- Carries two badge dies and brings either one under a press's ram, half a turn apart.
- Datum: its pivot, a fixed column with a 13.95 mm neck. The column's shoulder is 10.3 mm above the steel base on which the table slides.
- A second column, with the same neck, stands 120 mm away. It is the only thing to stop against.
- Die centres at x = ±60. Each die block is located by two 4 mm dowels, 15 mm either side of its centre, and has an M8 thread in the middle.
- A 10 mm post with an M5 thread stands 15 mm behind the pivot.
- A sprung 6.5 mm ball in the base, 90 mm from the pivot, rises up to 1.5 mm and pushes with 12 N or more. It should hold the table on its stop.
- Load: 2.3 kN down on a die, backed by the base.
- Room at rest: 300 x 100 mm. Turned by hand; 1,500 a year.

The base backs the table under load, so it can be light. Aluminium 6061-T6, 10 mm thick, weighs about 0.45 kg, against 1.3 kg in steel, and is easier to swing. It is milled from plate and anodised; 10 mm leaves 0.3 mm under the shoulder.

Each end has a horn on the front half only. Its edge lies 6.975 mm in front of the centre line, which is the neck's radius. One horn meets the second column from the front and, after 180°, the other meets it from behind.

Two 90° dimples underneath, 90 mm out, are set 0.4 mm off the centre line. The ball therefore rests on a flank and presses the horn home with about 12 N × 0.09 m = 1.1 N m before friction. Shallow 30° ramps in the back edge press the ball down as the table rides onto it.

All screws enter from below, with heads sunk 0.25 mm so that the table slides flat.

The part in FreeCAD (millimetres):

```python
"""Die table. One horn or the other meets the end column, half a turn apart."""

import FreeCAD as App
import Part
from FreeCAD import Vector
from math import radians, sqrt, tan

UNDERSIZE = 0.02
SINK = 0.25  # countersunk heads lie under flush
CLEAR = {5: 5.5, 6: 6.6, 8: 9}
DIE_X = 60  # table pivot to die centre, and ram to each column
WIDTH = 75
NECK_D = 14
NECK_PLAY = 0.05
TABLE_T, TABLE_SIDE, TABLE_R = 10, 95, 3
HORN_ROOT, HORN_TIP, HORN_Y, HORN_ROOT_R = 107, 136, 25, 6
DIE_M = 8
DOWEL_D = 4
DIE_DOWEL_X = 15
POST_Y = 15
POST_M = 5
DETENT_X, DIMPLE_D, DIMPLE_Y = 90, 6, 0.4  # the ball stays on the flank and presses the horn to the column
RAMP_D, RAMP_SLOPE = 8, 30  # where the table's back edge rides onto the ball
RAMP_X, RAMP_H = sqrt(DETENT_X**2 - (WIDTH / 2)**2), RAMP_D / 2 * tan(radians(RAMP_SLOPE))
TABLE_DOWELS = [(x + dx, 0) for x in (-DIE_X, DIE_X) for dx in (-DIE_DOWEL_X, DIE_DOWEL_X)]
STOP_Y = (NECK_PLAY - NECK_D) / 2
HORN = [(TABLE_SIDE, -WIDTH / 2, TABLE_R), (HORN_TIP, -HORN_Y, TABLE_R), (HORN_TIP, STOP_Y, TABLE_R),
        (HORN_ROOT, STOP_Y, HORN_ROOT_R), (TABLE_SIDE, WIDTH / 2, TABLE_R)]
TABLE_OUTLINE = HORN + [(-x, y, r) for x, y, r in reversed(HORN)]


def pair(x, y=0):
    return [(-x, y), (x, y)]


def rounded(outline, thickness):
    points = [Vector(x, y, 0) for x, y, r in outline]
    plate = Part.Face(Part.makePolygon(points + points[:1])).extrude(Vector(0, 0, thickness))
    for x, y, r in outline:
        corner = Vector(x, y, thickness / 2)
        edge = min(plate.Edges, key=lambda e: e.CenterOfMass.distanceToPoint(corner))
        plate = plate.makeFillet(r, [edge])
    return plate


def countersunk(m):
    """Hole diameter, head diameter and head angle."""
    return CLEAR[m], 2 * (1.12 * m + SINK), 90


def holes(diameter, points):
    return [Part.makeCylinder(diameter / 2, TABLE_T, Vector(x, y, 0)) for x, y in points]


def cones(diameter, height, points):
    return [Part.makeCone(diameter / 2, 0, height, Vector(x, y, 0)) for x, y in points]


def csk_holes(diameter, head, angle, points):
    """Screw holes with their heads in the underside."""
    return holes(diameter, points) + cones(head, head / 2 / tan(radians(angle / 2)), points)


table = rounded(TABLE_OUTLINE, TABLE_T)
for tool in (
    holes(NECK_D, [(0, 0)])
    + holes(DOWEL_D - UNDERSIZE, TABLE_DOWELS)
    + csk_holes(*countersunk(DIE_M), pair(DIE_X))
    + csk_holes(*countersunk(POST_M), [(0, POST_Y)])
    + cones(DIMPLE_D, DIMPLE_D / 2, pair(DETENT_X, -DIMPLE_Y))
    + cones(RAMP_D, RAMP_H, pair(RAMP_X, WIDTH / 2))
):
    table = table.cut(tool)

result = table
Part.show(result)
```
